Please design the joint that turns process gas from a side tube up into a loose nozzle. It stands on a flat ring inside an ion source. Datum: the nozzle's axis and the ring's top face; +X points outward.

- **Tube:** 3.175 mm outside, arriving along X, 4 mm above the ring. It must draw straight out once released from above.
- **Nozzle:** its lower end is 7.3 mm above the ring. A cone widens from 3 to 6.94 mm over 2 mm, then comes a 1 mm land of 6.94 mm, then a 6.5 mm body up to 14.5 mm. The nozzle must rock on that land, and needs 0.5 mm of lift below a flat keeper.
- **Screws:** two M3, at y = ±8 mm, pass down through keeper and block into the ring.

The magnet's surface is 8.5 mm inward of the nozzle's axis; the shell is 29 mm outward. Flow is 3 to 30 sccm at a few millibar. It is too hot for rubber. Quantity: 150 a year.

No rubber survives here, so close metal fits must do the sealing, and at a few millibar they can. The block is 304 stainless, sawn 23 mm long from 20 x 15 mm flat bar. The 15 mm height puts the keeper 0.5 mm above the nozzle's body.

The nozzle's well is reamed to 7 mm, 0.06 mm over the land. The narrow end of the cone stands on its drill-point bottom, and the taper leaves the nozzle room to rock. The tube's seat is reamed to 3.2 mm and is 10 mm deep, about three diameters, with 0.025 mm play. An M3 set screw from above holds the tube. Its thread runs right through the block.

Two 2 mm drillings join the seats, each running 1 mm past the other's axis so that they meet fully. The inner face stands 7 mm from the nozzle's axis. That leaves a 3.5 mm wall beside the well and 1.5 mm to the magnet.

The part in build123d (millimetres):

```python
"""Gas block."""

from build123d import *

CLEAR = {3: 3.4, 4: 4.5, 5: 5.5}
BRACKET_H = 18
BACK_T = 8
RING_T = 3
STANDOFF_L = 12
NOZZLE_BORE = 2
WELL_D = 7
WELL_DEPTH = 6.5
BLOCK_W, BLOCK_L, BLOCK_H, BLOCK_FACE, BLOCK_PITCH, BLOCK_OVERRUN = 20, 23, 15, 13, 16, 1
TUBE_H = 27
TUBE_SEAT = 3.2
TUBE_DEPTH = 10
SET_X = 9
Z_BACK = BRACKET_H
Z_DECK = Z_BACK + BACK_T
Z_SMALL = Z_DECK + STANDOFF_L
Z_BLOCK = Z_SMALL + RING_T
Z_TUBE = Z_BACK + TUBE_H
SIDE_PORT_H = Z_TUBE - Z_BLOCK
UP = (Align.CENTER, Align.CENTER, Align.MIN)
KEEPER_AT = [(0, side * BLOCK_PITCH / 2) for side in (-1, 1)]
SET_AT = [(SET_X, 0)]


def pierce(holes):
    """Through holes along z in the piece that is being built."""
    for d, places in holes:
        with Locations(*places):
            Hole(d / 2)


def drilled(d, depth):
    """The room of a blind hole with its drill point, from z = 0 downward."""
    with BuildPart() as hole:
        with BuildSketch(Plane.XZ):
            Polygon((0, 0), (0, -depth - 0.3 * d), (d / 2, -depth), (d / 2, 0), align=None)
        revolve()
    return hole.part


with BuildPart() as block:
    with Locations((BLOCK_FACE - BLOCK_W / 2, 0)):
        Box(BLOCK_W, BLOCK_L, BLOCK_H, align=UP)
    pierce([(CLEAR[3], KEEPER_AT), (3, SET_AT)])
    for mouth, reach, seat in ((Pos(Z=BLOCK_H), BLOCK_H - SIDE_PORT_H, (WELL_D, WELL_DEPTH)),
                               (Pos(BLOCK_FACE, 0, SIDE_PORT_H) * Rot(Y=90), BLOCK_FACE, (TUBE_SEAT, TUBE_DEPTH))):
        with Locations(mouth):  # reamed seats for nozzle and tube, and the passage between them
            add(drilled(*seat), mode=Mode.SUBTRACT)
            add(drilled(NOZZLE_BORE, reach + BLOCK_OVERRUN), mode=Mode.SUBTRACT)

result = block.part
```
